The centre frame of a spraying drone is a sandwich, and this is its upper member: it ties together four arms that lie on the diagonals, each held by a clamp with an 8 mm pilot peg, 1.8 mm tall, 110 mm from the centre and four M3 through-bolts 17 mm along and 19.3 mm across from that peg. It also takes 12 M3 leg screws at (±65, ±108.6), (±41, ±108.6) and (±41, ±87.6) mm, and offers M3 threads for a cover at (±95, ±36) and for an electronics tray at (±77, ±28), while plugs on a board below, within 116 x 90 mm about the centre, must be reachable from above. At full thrust each peg pushes inward with 1.6 kN; the cover leaves 238 mm across the flats and 270 mm across the cut corners, and 2,500 are needed a year.

The large loads lie in the sheet's own plane, so a flat plate is enough: 6061-T6, laser-cut and anodised, with no tool to pay for at 2,500 a year.

The pegs set the thickness. 1.6 kN on 8 x 1.8 mm is 111 MPa of bearing pressure, well under the alloy's yield of some 270 MPa; a 1 mm sheet would see 200 MPa, which leaves little margin. The peg holes are 8.15 mm, so that four clamps go in together.

A 124 x 116 mm window with 14 mm corners opens the way to the plugs. It leaves bands 55 and 59 mm wide along the sides. Each peg's push splits into 1.1 kN along two of them, about 10 MPa before the screw holes are taken off.

The outline follows the cover at 234 mm across the flats, which leaves about 2 mm all round. Cover and tray screws get 4.2 mm holes for clinch nuts, as 2 mm of sheet is too thin for a lasting M3 thread. The other screws pass through 3.4 mm holes.

CAD program (FreeCAD, mm):

```python
"""Upper plate."""

import math
import FreeCAD as App
import Part
from FreeCAD import Vector


def sin(degrees):
    return math.sin(math.radians(degrees))


def cos(degrees):
    return math.cos(math.radians(degrees))


def tan(degrees):
    return math.tan(math.radians(degrees))


def corners(x, y):
    return [(x, y), (-x, y), (-x, -y), (x, -y)]


def ring(radius, count, start=0):
    return [(radius * cos(start + 360 * k / count), radius * sin(start + 360 * k / count)) for k in range(count)]


def round_upright_edges(solid, radius):
    upright = [e for e in solid.Edges if e.BoundBox.XLength < 0.01 and e.BoundBox.YLength < 0.01]
    return solid.makeFillet(radius, upright)


M3_CLEAR = 3.4
CLINCH_HOLE = 4.2
ARM_Z = 418
BODY_HALF = 122
BODY_CORNER = 138
BODY_R = 30
PLATE_T, PLATE_INSET, CLAMP_H = 2, 5, 17
DECK = CLAMP_H + PLATE_T  # the plates' outer faces
CLAMP_R = 110
CLAMP_BOLTS = corners(17, 19.3)
CLAMP_PILOT = 8
COVER_SCREWS = corners(95, 36)
TRAY_SCREWS = corners(77, 28)
SKID_Y = 215
FOAM_D = 33
SKID_Z = FOAM_D / 2
LEG_X = 53
LEG_LEAN = 17
LEG_TOP = ARM_Z - DECK
LEG_Y = SKID_Y - (LEG_TOP - SKID_Z) * tan(LEG_LEAN)
LEG_SCREWS = corners(12, 10.5)


def body_plan(inset, thickness):
    """The body seen from above: a square whose corners are cut for the arms."""
    half = BODY_HALF - inset
    short = (BODY_CORNER - inset) * math.sqrt(2) - half
    points = [(half, short), (short, half), (-short, half), (-half, short), (-half, -short), (-short, -half), (short, -half), (half, -short)]
    outline = Part.makePolygon([Vector(x, y, 0) for x, y in points + points[:1]])
    body = Part.Face(outline).extrude(Vector(0, 0, thickness))
    return round_upright_edges(body, BODY_R - inset)


ARM_BOLTS = [((CLAMP_R + x) * cos(a) - y * sin(a), (CLAMP_R + x) * sin(a) + y * cos(a)) for a in (45, 135, 225, 315) for x, y in CLAMP_BOLTS]
POST_SCREWS = LEG_SCREWS[:3]
POST_BOLTS = [point for u, v in POST_SCREWS for point in corners(LEG_X + u, LEG_Y + v)]
PILOT_HOLES = (CLAMP_PILOT + 0.15, ring(CLAMP_R, 4, 45))
windows = [(0, 0, 124, 116, 14)]
holes = [(CLINCH_HOLE, COVER_SCREWS + TRAY_SCREWS), (M3_CLEAR, ARM_BOLTS + POST_BOLTS), PILOT_HOLES]

plate = body_plan(PLATE_INSET, PLATE_T)
for x, y, length, width, radius in windows:
    window = Part.makeBox(length, width, PLATE_T + 2, Vector(x - length / 2, y - width / 2, -1))
    plate = plate.cut(round_upright_edges(window, radius))
for d, places in holes:
    plate = plate.cut([Part.makeCylinder(d / 2, PLATE_T + 2, Vector(x, y, -1)) for x, y in places])

result = plate
Part.show(result)
```
